Please design the propeller that turns anticlockwise, seen from above, on our camera quadcopter. Diameter is 7 inches (178 mm).

It stands on a flat seat of 12 mm diameter with shallow radial grooves; heights count from there. The shaft is ground to 4.99 mm up to 5 mm. Its M5 thread starts at 6.5 mm and the shaft ends at 14.5 mm. A flanged lock nut, 11.5 mm across and 6.5 mm high, clamps the hub from above and must engage fully.

Each propeller should lift 21 N at about 20,700 rpm, with no more than 0.38 N m of torque. Unloaded at 22.2 V, the motor reaches 28,900 rpm. It flies in dust between -10 and 40 °C, and pilots change it by hand in the field. 800 a year, plus spares.

Thin twisted blades with a smooth skin, 800 times a year and more with spares, call for injection moulding. PA6-GF30 gives them stiffness.

The nut fixes the hub's height between 6.5 and 8 mm, and I take 7. The hub is 13.5 mm across, wider than seat and flange, and has 1 degree of draft each way from its middle. The bore is reamed to 5.00 mm, a push fit on the shaft.

Three blades spread the lift within the given diameter. The chord is 18 mm at a third of the radius and narrows to the tip. The twist gives a pitch of about 4 inches at three quarters of the radius. The edges are 0.75 mm thick, so the melt fills them.

The root decides the strength. At 28,900 rpm a blade of 2.4 g, centred 41 mm out, pulls with about 900 N. On some 30 mm² that is 30 MPa, so the blade thickens from 2 mm to about 4.5 mm where it meets the hub. Lift bends it too. At 21 N each blade carries 7 N, centred about 65 mm out. At 16 mm out, where the blade is 2.4 mm thick, that makes 0.34 N m on a section modulus of about 8 mm³, or 43 MPa. The pull at 20,700 rpm adds 15 MPa. Moist PA6-GF30 breaks at about 100 MPa, so 58 MPa leaves a factor of 1.7. Thrust, torque and endurance at full lift are still to be tested.

The model, in CadQuery:

```python
"""Anticlockwise propeller."""

import math
import cadquery as cq

CHAMFER = 0.3
BLADES, HUB_D, HUB_H, HUB_DRAFT = 3, 13.5, 7, 1
HUB_BORE = 5  # standard bore of propellers for M5 shafts, reamed
BLADE_EDGE = 0.75  # thick enough to fill
BLADE_ROWS = [  # radius, leading edge, trailing edge, height of the chord's middle, rise, thickness
    (3.5, 5.3, -5.3, 3.3, 1.6, 6), (6, 5.1, -5.1, 3.3, 2.4, 5.2), (7.5, 5.1, -5.2, 3.4, 3.4, 4), (9, 5.4, -5.6, 3.4, 4.1, 3.4),  # the root blends into the hub
    (12, 6.4, -6.7, 3.4, 5, 2.9), (16, 7.8, -8.4, 3.3, 5.6, 2.4), (24, 8.8, -9.2, 3.3, 5.8, 2.1),
    (34, 9, -9, 3.4, 5.8, 1.9), (45, 8.6, -8.4, 3.6, 5.3, 1.75), (56, 7.9, -7.4, 3.7, 4.3, 1.6), (68, 6.6, -5.9, 3.8, 3.1, 1.5),
    (78, 5, -4.4, 3.9, 2.1, 1.4), (85, 3.4, -3.4, 3.9, 1.3, 1.3), (88.8, 1.4, -3, 3.9, 0.7, 1.2)]
CAMBER, BLADE_NOSE = 0.035, 0.25


def blade_lines(row, hand):
    """Points on the upper and the lower side of one section, from the trailing to the leading edge."""
    r, lead, trail, height, rise, thickness = row
    upper, lower = [], []
    for s in (0, 0.15, 0.35, 0.55, 0.72, 0.86, 0.95, 1):
        y = hand * (trail + (lead - trail) * s)
        z = height + rise * (s - 0.5) + 4 * CAMBER * (lead - trail) * s * (1 - s)
        half = BLADE_EDGE / 2 + (thickness - BLADE_EDGE) / 2 * math.sin(math.pi * s ** 1.3) ** 0.55 * (0 < s < 1)
        upper.append(cq.Vector(r, y, z + half))
        lower.append(cq.Vector(r, y, z - half))
    return upper, lower


hand = 1

sections = []
for row in BLADE_ROWS:
    upper, lower = blade_lines(row, hand)
    steps = [float(i) for i in range(len(upper))]
    nose = cq.Vector(0, hand * BLADE_NOSE, 0)
    sections.append(cq.Wire.assembleEdges([
        cq.Edge.makeSpline(upper, parameters=steps),
        cq.Edge.makeThreePointArc(upper[-1], (upper[-1] + lower[-1]) * 0.5 + nose, lower[-1]),
        cq.Edge.makeSpline(lower[::-1], parameters=steps),
        cq.Edge.makeThreePointArc(lower[0], (upper[0] + lower[0]) * 0.5 - nose, upper[0]),
    ]))
blade = cq.Solid.makeLoft(sections)
blades = cq.Workplane("XY").polarArray(0, 0, 360, BLADES).eachpoint(lambda loc: blade.moved(loc))

r, lean = HUB_D / 2, HUB_H / 2 * math.tan(math.radians(HUB_DRAFT))
prop = (
    cq.Workplane("XZ")
    .polyline([(HUB_BORE / 2 + CHAMFER, 0), (r - lean, 0), (r, HUB_H / 2), (r - lean, HUB_H), (HUB_BORE / 2, HUB_H), (HUB_BORE / 2, CHAMFER)])
    .close()
    .revolve(360, (0, 0, 0), (0, 1, 0))
    .union(blades)
)

result = prop
```
